Design the main case of a vacuum gauge: it holds the electronics and slides over a round magnet housing. In mm, x runs from the gauge's back end, y from its middle, z from its rear face.

- Magnet housing: axis z 32.5, 47.5 across at x 111, 46.1 at x 46, where the case stops on it. A 17 tube runs on to the clamp.
- Clamp block, carrying the case with 75 N: lugs 7 thick, front faces z 50.85, 2.8 holes at x 37.1, y ±18.5.
- Circuit board: x 31 to 32.6, 67 wide, up to z 68.8.
- Lamps, 5 across: x 18, y ±24, tips z 72.5.
- Back cover, from x 3: side tabs with 6.5 windows, holding edges x 15.1, at z 28 and 60.
- Rear cover, from z 2.5: end-wall windows at y ±28.7, holding edge z 25; lips along both sides end at x 108.
- On +y, a connector panel (x 3 to 91, z up to 26, but only to 18 below x 31; a 1.3 tongue behind the case's wall reaches z 28) and a socket (13.3 x 15.8, centre x 24.4, z 26).

Indoors; 3,000 yearly.

One moulding has to fit all these neighbours, and 3,000 a year supports a tool with slides. I choose flame-retardant PC-ABS with 2 mm walls, 2.6 mm at the deck and 3 mm at the barrel, open at the rear and drawn toward the front, with 1° of draft on the sides.

The barrel's bore is 48 mm, which leaves 0.25 mm a side at the magnet housing's wide end. The deck's edge at x 46 is the stop. A funnel there narrows from 21.6 to 17.6 mm and leads the tube toward the clamp.

Two bosses stand on the clamp block's lugs, tied to the head's wall by ribs. Each hole is 3 mm wide at its mouth; from 8.5 mm deep it is 2.0 mm, and narrows to 1.9 mm at the screw's tip. A 2.5 x 22 tapping screw passes the 7 mm lug and bites for 6.5 mm.

Ribs under the front wall form a 1.8 mm slot for the 1.6 mm board. Catches 0.85 mm high hold both covers. Slides at the two ends form them. The barrel carries 15 shallow grooves.

The model, in CadQuery:

```python
"""Case."""

import cadquery as cq
from math import cos, radians, sin, tan

DRAFT, RIB_DRAFT, PLAY = 1, 0.6, 0.1
WALL, DECK_T, RIB_T, EDGE_R = 2, 2.6, 1.3, 0.8
TOP_T = 3
REAR_T = 2.5
CASE_L, CASE_W, FRONT_Z, DEPTH, DECK_Z, AXIS_Z = 114, 74, 71, 72.5, 34, 32.5
HEAD_L, HEAD_R, HEAD_DRAFT = 45, 130, 1.5
BARREL_X, BARREL_D, BARREL_BORE = 50, 54, 48
GROOVES, GROOVE_PITCH, GROOVE_W, GROOVE_DEEP = 15, 10.5, 1.2, 0.7
LAMP_X, LAMP_Y, LAMP_HOLE = 18, 24, 5.2
INSERT_L = 90.5
INSERT_Z = 26
END_SLOT_Y = 28.7
END_SLOT_Z = 25
BARB, BARB_W, BARB_L = 0.85, 6.2, 1.7  # snap barbs
CATCH = 12
TOP_TABS_Z = (28, 60)
GUIDE_Z = 57
GUIDE_W = 2.4
LIP_END, STOP_RIB = 108, 1.8  # the rear cover's lips end at two ribs
KEEPER_X, KEEPER_L = 64, 48  # rib behind the connector panel's tongue
SOCKET_PLAY = 0.3
FUNNEL = 2
FUNNEL_L = 2.8
LENGTH = 130.5
FLANGE_H = 19.5
SOCKET_D = 17
CUP_L = 65
CUP_END = LENGTH - FLANGE_H - CUP_L
BOARD_X = 31
BOARD_T = 1.6
CLAMP_H = 18
CLAMP_T = 6.5
CLAMP_GAP = 0.7
LUG_Y = 18.5
LUG_BACK = 3
PILLAR_D, PILLAR_PILOT, PILLAR_BORE, PILLAR_STEP = 5.2, 2.2, 3, 8.5  # the case's bosses over these lugs
SPACER_L = 1.5
JACK_W = 15.8
JACK_H = 13.3
JACK_Z = 26
BUS_Y = 28.5  # the openings on +y are cut from here outward
SIDES = (-1, 1)


def wall_y(z, inset=0):
    """Half the width of the drafted case at height z."""
    return CASE_W / 2 - (z - REAR_T) * tan(radians(DRAFT)) - inset


def case_section(z0, z1, inset=0):
    return [(-wall_y(z0, inset), z0), (wall_y(z0, inset), z0), (wall_y(z1, inset), z1), (-wall_y(z1, inset), z1)]


def arch(x, d):
    """A half circle over the magnet housing's axis whose legs open toward the rear."""
    y, z = d / 2 * cos(radians(2)), AXIS_Z + d / 2 * sin(radians(2))
    foot = y + 5 * tan(radians(2))
    return (
        cq.Workplane("YZ", origin=(x, 0, 0))
        .moveTo(-y, z)
        .lineTo(-foot, z - 5)
        .lineTo(foot, z - 5)
        .lineTo(y, z)
        .threePointArc((0, AXIS_Z + d / 2), (-y, z))
        .close()
    )


def core_pin(d, depth, x, y, z):
    """A moulded hole, which narrows from d at its mouth."""
    return cq.Solid.makeCone(d / 2, d / 2 - depth * tan(radians(RIB_DRAFT)), depth, cq.Vector(x, y, z))


def rib(x, y, z, length, width, height, draft=RIB_DRAFT):
    """A rib centred on x and y, which narrows from z over its height."""
    lean = 2 * abs(height) * tan(radians(draft))
    return (
        cq.Workplane("XY", origin=(x, y, z))
        .rect(length, width)
        .workplane(offset=height)
        .rect(length - lean, width - lean)
        .loft()
    )


def case_body():
    """Head, spine and ribbed barrel, before they are hollowed."""
    spine = (
        cq.Workplane("YZ", origin=(TOP_T, 0, 0))
        .polyline(case_section(REAR_T, DECK_Z)).close()
        .extrude(CASE_L - TOP_T)
    )
    body = (
        cq.Workplane("YZ", origin=(TOP_T, 0, 0))
        .polyline(case_section(REAR_T, FRONT_Z)).close()
        .extrude(HEAD_L)
        .intersect(head_curve(0))
        .union(spine)
    )
    body = body.edges(
        cq.selectors.BoxSelector((TOP_T + 1, -CASE_W, DECK_Z + 1), (CASE_L, CASE_W, FRONT_Z + 1))
    ).fillet(EDGE_R)
    body = body.faces(">X").edges("not <Z").fillet(EDGE_R)

    angles = [radians(GROOVE_PITCH * (k - GROOVES // 2)) for k in range(GROOVES)]
    profile = (
        cq.Sketch()
        .push([(0, AXIS_Z)])
        .circle(BARREL_D / 2)
        .reset()
        .push([(BARREL_D / 2 * sin(a), AXIS_Z + BARREL_D / 2 * cos(a) - GROOVE_DEEP) for a in angles])
        .polygon([(-GROOVE_W / 2, 0), (GROOVE_W / 2, 0), (GROOVE_W, 4), (-GROOVE_W, 4), (-GROOVE_W / 2, 0)], mode="s")
        .reset()
        .rect(CASE_W, 2 * AXIS_Z, mode="s")
    )
    barrel = cq.Workplane("YZ", origin=(BARREL_X, 0, 0)).placeSketch(profile).extrude(CASE_L - BARREL_X)
    # draft on the barrel's free end
    free_end = (
        cq.Workplane("XZ")
        .polyline([(BARREL_X, DECK_Z), (BARREL_X + 1, FRONT_Z), (BARREL_X - 1, FRONT_Z), (BARREL_X - 1, DECK_Z)])
        .close()
        .extrude(CASE_W, both=True)
    )
    return body.union(barrel).cut(free_end)


def head_curve(inset):
    """The cone that bows the head's end face toward the barrel."""
    slope = tan(radians(HEAD_DRAFT))
    foot = HEAD_R - inset + DECK_Z * slope
    cone = cq.Solid.makeCone(foot, foot - DEPTH * slope, DEPTH)
    return cone.moved(cq.Location((HEAD_L - HEAD_R, 0, 0), (0, 0, 180)))


def insert_outline(gap):
    """The connector panel seen along y, with a gap all round."""
    low = JACK_Z - JACK_W / 2 - 2 * PLAY
    step, lean = BOARD_X + 3 * PLAY, INSERT_Z * tan(radians(RIB_DRAFT))
    return [(TOP_T - gap, REAR_T - gap), (INSERT_L + lean + gap, REAR_T - gap), (INSERT_L + gap, INSERT_Z + gap),
            (step - gap, INSERT_Z + gap), (step - gap, low + gap), (TOP_T - gap, low + gap)]


CLAMP_X = BOARD_X + BOARD_T + SPACER_L + CLAMP_T / 2
PILLARS = [(CLAMP_X - CLAMP_T / 2 + LUG_BACK, side * LUG_Y) for side in SIDES]
BLOCK_Z = AXIS_Z + CLAMP_GAP / 2 + CLAMP_H

ceiling, under_deck = FRONT_Z - WALL, DECK_Z - DECK_T

# Room in the head and the spine
room = (
    cq.Workplane("YZ", origin=(TOP_T + CATCH, 0, 0))
    .polyline(case_section(0, ceiling, WALL)).close()
    .extrude(HEAD_L)
    .intersect(head_curve(WALL))
)
room = room.edges(
    cq.selectors.BoxSelector((BOARD_X, -CASE_W, 1), (CASE_L, CASE_W, FRONT_Z))
).fillet(EDGE_R)
flare = (TOP_T + CATCH) * tan(radians(RIB_DRAFT))
mouth = (
    cq.Workplane("YZ", origin=(TOP_T + CATCH, 0, 0))
    .polyline(case_section(0, ceiling, WALL)).close()
    .workplane(offset=-TOP_T - CATCH)
    .polyline(case_section(-flare, ceiling + flare, WALL - flare)).close()
    .loft()
)
spine_room = (
    cq.Workplane("YZ", origin=(TOP_T + CATCH, 0, 0))
    .polyline(case_section(0, under_deck, WALL)).close()
    .extrude(CASE_L)
)
case = case_body().cut(room.union(mouth).union(spine_room))

# Barrel bore, and the way for the 17 mm tube into the head
case = case.cut(arch(CUP_END, BARREL_BORE).extrude(CASE_L))
case = case.cut(arch(BOARD_X, SOCKET_D + 2 * SOCKET_PLAY).extrude(CASE_L))
funnel = [
    arch(x, SOCKET_D + 2 * play).val()
    for x, play in ((CUP_END - FUNNEL_L, SOCKET_PLAY), (CUP_END, SOCKET_PLAY + FUNNEL))
]
case = case.cut(cq.Workplane(obj=cq.Solid.makeLoft(funnel, True)))

# Two bosses for the clamp block, each tied to the bowed wall
pillar_h = ceiling - BLOCK_Z
for x, y in PILLARS:
    pillar = cq.Solid.makeCone(
        PILLAR_D / 2, PILLAR_D / 2 + pillar_h * tan(radians(RIB_DRAFT)), pillar_h, cq.Vector(x, y, BLOCK_Z)
    )
    boss = (
        rib(x + PILLAR_D, y, BLOCK_Z, 2 * PILLAR_D, RIB_T - 2 * PLAY, pillar_h, -RIB_DRAFT)
        .intersect(head_curve(WALL / 2))
        .union(pillar)
        .cut(core_pin(PILLAR_PILOT, pillar_h, x, y, BLOCK_Z))
        .cut(core_pin(PILLAR_BORE, PILLAR_STEP, x, y, BLOCK_Z))
    )
    case = case.union(boss)

# Openings for the connector panel, the socket beside it and the lamps
case = case.cut(
    cq.Workplane("XZ", origin=(0, BUS_Y, 0)).polyline(insert_outline(PLAY)).close().extrude(-CASE_W)
)
jack_w, jack_h = JACK_H + 6 * PLAY, JACK_W + 4 * PLAY
jack_top = jack_w / 2 - jack_h * tan(radians(RIB_DRAFT))
case = case.cut(
    cq.Workplane("XZ", origin=(BOARD_X - JACK_H / 2, BUS_Y, JACK_Z))
    .polyline([(-jack_w / 2, -jack_h / 2), (jack_w / 2, -jack_h / 2), (jack_top, jack_h / 2), (-jack_top, jack_h / 2)])
    .close()
    .extrude(-CASE_W)
)
case = case.cut(
    cq.Workplane("XY", origin=(0, 0, FRONT_Z))
    .pushPoints([(LAMP_X, side * LAMP_Y) for side in SIDES])
    .circle(LAMP_HOLE / 2)
    .extrude(-2 * WALL)
)

# Guides for the circuit board, keeper for the connector panel and stops for the rear cover
for end in SIDES:
    for side in SIDES:
        x = BOARD_X + BOARD_T / 2 + end * (BOARD_T + PLAY)
        y = side * (wall_y(ceiling, WALL) - (GUIDE_W - 1.2) / 2)
        case = case.union(rib(x, y, ceiling, BOARD_T, GUIDE_W + 1.2, GUIDE_Z - ceiling))
keeper_y = wall_y(under_deck, WALL + RIB_T + 2 * PLAY) - RIB_T / 2
case = case.union(rib(KEEPER_X, keeper_y, under_deck, KEEPER_L, RIB_T, INSERT_Z - 1 - under_deck))
for side in SIDES:
    x, y = LIP_END - 2 * PLAY + STOP_RIB / 2, side * wall_y(under_deck, WALL)
    case = case.union(rib(x, y, under_deck, STOP_RIB, GUIDE_W, REAR_T - under_deck))

# Barbs for the back cover, and hooks for the rear cover's end wall
for z in TOP_TABS_Z:
    x, y = TOP_T + CATCH, wall_y(z, WALL)
    barb = (
        cq.Workplane("XY", origin=(0, 0, z))
        .polyline([(x, y + 0.3), (x - BARB_L, y + 0.3), (x - 0.4, y - BARB), (x, y - BARB)])
        .close()
        .extrude(BARB_W / 2, both=True)
    )
    case = case.union(barb).union(barb.mirror("XZ"))
x, z = CASE_L - WALL - PLAY, END_SLOT_Z - PLAY
hook = (
    cq.Workplane("XZ", origin=(0, END_SLOT_Y, 0))
    .polyline([(x, under_deck), (x - WALL, under_deck), (x - RIB_T, z - BARB_L), (x, z - BARB_L),
               (x + BARB, z - 0.4), (x + BARB, z), (x, z)])
    .close()
    .extrude(BARB_W / 2, both=True)
)
case = case.union(hook).union(hook.mirror("XZ"))

result = case
```
